This part hangs an electric screwdriver beside a robot's tool flange, axes parallel and 82 mm apart. Take the flange's face and centre as datum, with the screwdriver at 270°.

The flange follows ISO 9409-1-50-4-M6: a 31.5 recess 6 deep, four M6 threads 9.6 deep on a 50 circle at 45° to the centre line, and a 6 mm dowel on that circle at 270°, standing out 9.5.

The screwdriver's nose comes up from below. It has a 43 mm shoulder, a 36.46 pilot above it, and a thread that starts 15 above the shoulder, where a 46 mm ring nut bears level with the flange's face. A shallow 6 mm seat in the nose, 7.5 above the shoulder and at 195°, is meant for a locking screw.

Loads: 12 N m of tightening, and a hand's 150 N sideways, 344 mm up. Hands touch it. 800 a year.

Nut and shoulder fix the thickness at 15 mm, so I mill the outline from 6061-T6 plate. It is a slot shape with 33 mm radii about both axes: 148 x 66, with no corners, and its edges are deburred for hands.

The hand's pull gives 150 x 0.344 = 52 N m. Even if all of it fell on the 29.5 mm of width left beside the nose's bore, that would be about 50 MPa.

A 31.46 boss, 3 high, centres the plate in the flange. The dowel stands in a radial slot 6.02 wide and 7.02 long, so it takes the torque and sets the angle without fighting the boss. The four M6 heads sink into counterbores 11 across and 7 deep, leaving 8 mm under them.

The nose passes a 36.5 bore. An M6 thread through the edge at half thickness takes the locking screw, which backs up the nut's grip. The plate is anodised.

CAD program (build123d, mm):

```python
"""Tool plate. The origin lies on the screwdriver's axis, level with the flange's face; the flange's centre is at y = 82."""

import math
from dataclasses import dataclass
from build123d import *

PLAY = 0.04
SEAT = 0.01
GAP = 0.5
PITCH = {2: 0.4, 2.5: 0.45, 3: 0.5, 4: 0.7, 5: 0.8, 6: 1, 8: 1.25, 16: 1.5}
CLEAR = {2: 2.4, 2.5: 2.9, 3: 3.4, 4: 4.5, 5: 5.5, 6: 6.6, 8: 9}
POINT = 0.3  # a 118 degree point's length over the drill's diameter
PIN_FLOAT = 1  # a clocking dowel's room along the radius
ISO_PCD = 50
ISO_RECESS = 31.5
ISO_M = 6
DRIVER_OFFSET, PLATE_W, PLATE_T = 82, 66, 15
SLEEVE_M = 36


def half_section(points, plane=Plane.XZ):
    """Half the section of a round piece, from corners (diameter, z); a third size is a chamfer, or a radius if negative."""
    with BuildSketch(plane) as section:
        with BuildLine():
            Polyline([(p[0] / 2, p[1]) for p in points], close=True)
        make_face()
        for d, z, size in (p for p in points if len(p) == 3):
            corner = section.vertices().sort_by_distance((d / 2, z, 0))[0]
            if size > 0:
                chamfer(corner, size)
            else:
                fillet(corner, -size)
    return section.sketch


def ring_section(bore, d, z0, z1):
    return half_section([(bore, z0), (d, z0), (d, z1), (bore, z1)])


def around(r, angle, z=0):
    return (r * math.cos(math.radians(angle)), r * math.sin(math.radians(angle)), z)


def facing(at, out):
    return Plane(at, z_dir=out).location


def bolt_circle(pcd, count, z, start=0, up=1):
    return [facing(around(pcd / 2, start + 360 * k / count, z), (0, 0, up)) for k in range(count)]


def radial_row(d, count, z, start=None):
    angles = [(180 / count if start is None else start) + 360 * k / count for k in range(count)]
    return [facing(around(d / 2, a, z), around(1, a)) for a in angles]


@dataclass
class Holes:
    """Like holes. Each place lies in a mouth, with its z out of the metal."""

    name: str
    places: list
    d: float
    depth: float
    thread: float = 0  # tapped so deep
    sink: float = 0  # countersunk to this diameter
    counter: tuple = ()  # counterbore: diameter, depth
    ream: float = 0  # reamed so deep
    fine: float = 0  # the pitch, where it isn't the usual one

    @property
    def pitch(self):
        return self.fine or PITCH[self.d]

    @property
    def drill(self):
        if self.ream:
            return round(self.d - (0.2 if self.d < 13 else 0.5), 1)
        return round(self.d - (self.pitch if self.thread else 0), 2)

    def cutter(self):
        with BuildPart() as tool:
            revolve(half_section([(0, 0), (self.drill, 0), (self.drill, -self.depth), (0, -self.depth - POINT * self.drill)]), Axis.Z)
            if self.thread or self.ream:
                revolve(ring_section(0, self.d, -(self.thread or self.ream), 0), Axis.Z)
            if self.sink:
                revolve(half_section([(0, 0), (self.sink, 0), (0, -self.sink / 2)]), Axis.Z)
            if self.counter:
                revolve(ring_section(0, self.counter[0], -self.counter[1], 0), Axis.Z)
        return tool.part


def tapped_through(name, places, m, wall):
    return Holes(name, places, m, wall + 3.8 * PITCH[m], thread=wall + 2.2 * PITCH[m])


def drill(*patterns):
    """Takes the holes out of the piece being built."""
    for holes in patterns:
        cutter = holes.cutter()
        with Locations(*holes.places):
            add(cutter, mode=Mode.SUBTRACT)


UP = (Align.CENTER, Align.CENTER, Align.MIN)


def dowel_slot(pin, pcd, z, angle):
    """Its pilot alone centres a piece; the dowel clocks it by the flanks of this radial slot."""
    with BuildSketch(Plane.XY.offset(z)) as slot:
        with PolarLocations(pcd / 2, 1, angle):
            SlotCenterToCenter(PIN_FLOAT, pin + 2 * SEAT)
    return slot.sketch


LOCK_ANGLE = 195
PLATE_PILOT, PLATE_PIN_ANGLE = Pos(0, DRIVER_OFFSET, 0), 270  # the ISO 9409-1 flange's axis and its dowel


def tool_plate_holes():
    return [
        tapped_through("lock screw", radial_row(PLATE_W, 1, -PLATE_T / 2, LOCK_ANGLE), 6, (PLATE_W - SLEEVE_M) / 2),
        Holes("flange screws", [PLATE_PILOT * p for p in bolt_circle(ISO_PCD, 4, -PLATE_T, 45, up=-1)], CLEAR[ISO_M], PLATE_T + GAP, counter=(11, 7)),
    ]


def tool_plate_slot():
    return PLATE_PILOT * dowel_slot(ISO_M, ISO_PCD, GAP, PLATE_PIN_ANGLE)


with BuildPart() as piece:
    with BuildSketch():
        with Locations((0, DRIVER_OFFSET / 2)):
            SlotCenterToCenter(DRIVER_OFFSET, PLATE_W, rotation=90)
        Circle(SLEEVE_M / 2 + 0.25, mode=Mode.SUBTRACT)
    extrude(amount=-PLATE_T)
    with Locations(PLATE_PILOT):  # pilot for the ISO 9409-1 recess
        Cylinder((ISO_RECESS - PLAY) / 2, 3, align=UP)
    extrude(tool_plate_slot(), -PLATE_T - 2 * GAP, mode=Mode.SUBTRACT)
    drill(*tool_plate_holes())

result = piece.part
```
